The lid of a drone's electronics case needs a seal against pesticide spray and dust, from frost to about 70 °C. 1,000 a year.

The case's flange is flat: 297.2 x 96.8 mm outside with 12 mm corners, round an opening of 275.2 x 74.8 with 5.5 mm corners, 11 mm in from each edge. The lid is only 2 mm aluminium. Eight screws hold it, each through a 6 mm collar moulded on the flange, centred 4.8 mm in from the outer edge. Two are on each long side, 52 mm either side of the middle, and two on each short side, 19.6 and 77.6 mm up from the bottom edge. The lid comes to rest on the collars, 1.2 mm above the flange. It will be opened for service now and then.

The lid is thin and its screws are up to 104 mm apart, so a firm rubber would bow it between them and leak there. Soft closed-cell EPDM foam presses back with only about 35 kPa at a quarter's squeeze, keeps water out of its cells, and stands weather and damp.

The sheet is 2 mm thick. The collars stop the lid at 1.2, which squeezes the foam by 40%: enough to follow a moulded flange that isn't quite flat, and not so much that it's crushed for good. At 40% the foam presses back about twice as hard as at a quarter, with some 70 kPa, or 0.8 N on each millimetre of the 11 mm band. That bows the lid by about 0.3 mm midway between screws 104 mm apart, where the foam is still squeezed by 0.5 mm, a quarter of its thickness, and seals.

The outline follows the flange and its opening. At each collar a 6 mm notch is cut in from the outer edge instead of a hole, which would leave a strip under 2 mm wide outside the collar, easily torn. Inside the notches an unbroken band of 3.2 mm remains, so no screw sits within the seal.

It's a flat shape, cut in one stroke on a steel-rule die.

The model, in CadQuery:

```python
"""Case gasket. Soft closed-cell EPDM, 35 kPa at a quarter's squeeze, on which the lid bows only slightly; it is notched from outside round the collars. The origin is midway along, 39.6 mm above the bottom edge; y points up."""

import math
import cadquery as cq

LEAN = 12  # degrees by which the mounted case leans forward
CASE_HALF = 138
CASE_LOW = -29
CASE_HIGH = 36
CASE_DEEP = 60
CASE_WALL = 2.5
CASE_FLANGE = 8.5
CASE_STOP_D = 6  # a collar round each lid screw stops the lid at the gasket's squeezed height


def tan(degrees):
    return math.tan(math.radians(degrees))


def rect(x0, x1, y0, y1):
    return [(x0, y0), (x1, y0), (x1, y1), (x0, y1)]


def case_rim(z, out=0):
    """The case's outline at z, its depth from the back: the roof slopes by LEAN, and so lies level on the mounted case."""
    side = z * tan(2) + out
    return rect(-CASE_HALF - side, CASE_HALF + side, CASE_LOW - side, CASE_HIGH + z * tan(LEAN) + out)


CASE_RIM = case_rim(CASE_DEEP, CASE_FLANGE)
CASE_LID_SCREWS = [*((x, y) for x in (CASE_RIM[0][0] + 4.8, CASE_RIM[1][0] - 4.8) for y in (-20, 38)), *((x, y) for x in (-52, 52) for y in (CASE_RIM[0][1] + 4.8, CASE_RIM[2][1] - 4.8))]
CASE_GASKET_T, CASE_GASKET_WINDOW = 2, case_rim(CASE_DEEP, -CASE_WALL)

window = cq.Workplane("XY").polyline(CASE_GASKET_WINDOW).close().extrude(CASE_GASKET_T).edges("|Z").fillet(5.5)
seal = cq.Workplane("XY").polyline(CASE_RIM).close().extrude(CASE_GASKET_T).edges("|Z").fillet(12).cut(window)

for x, y in CASE_LID_SCREWS:
    if abs(x) > CASE_HALF:
        outside, angle = (x + math.copysign(CASE_FLANGE, x), y), 0
    else:
        outside, angle = (x, y + math.copysign(CASE_FLANGE, y)), 90
    notch = cq.Workplane("XY").center(*outside).slot2D(2 * CASE_FLANGE + CASE_STOP_D, CASE_STOP_D, angle).extrude(CASE_GASKET_T)
    seal = seal.cut(notch)

result = seal
```
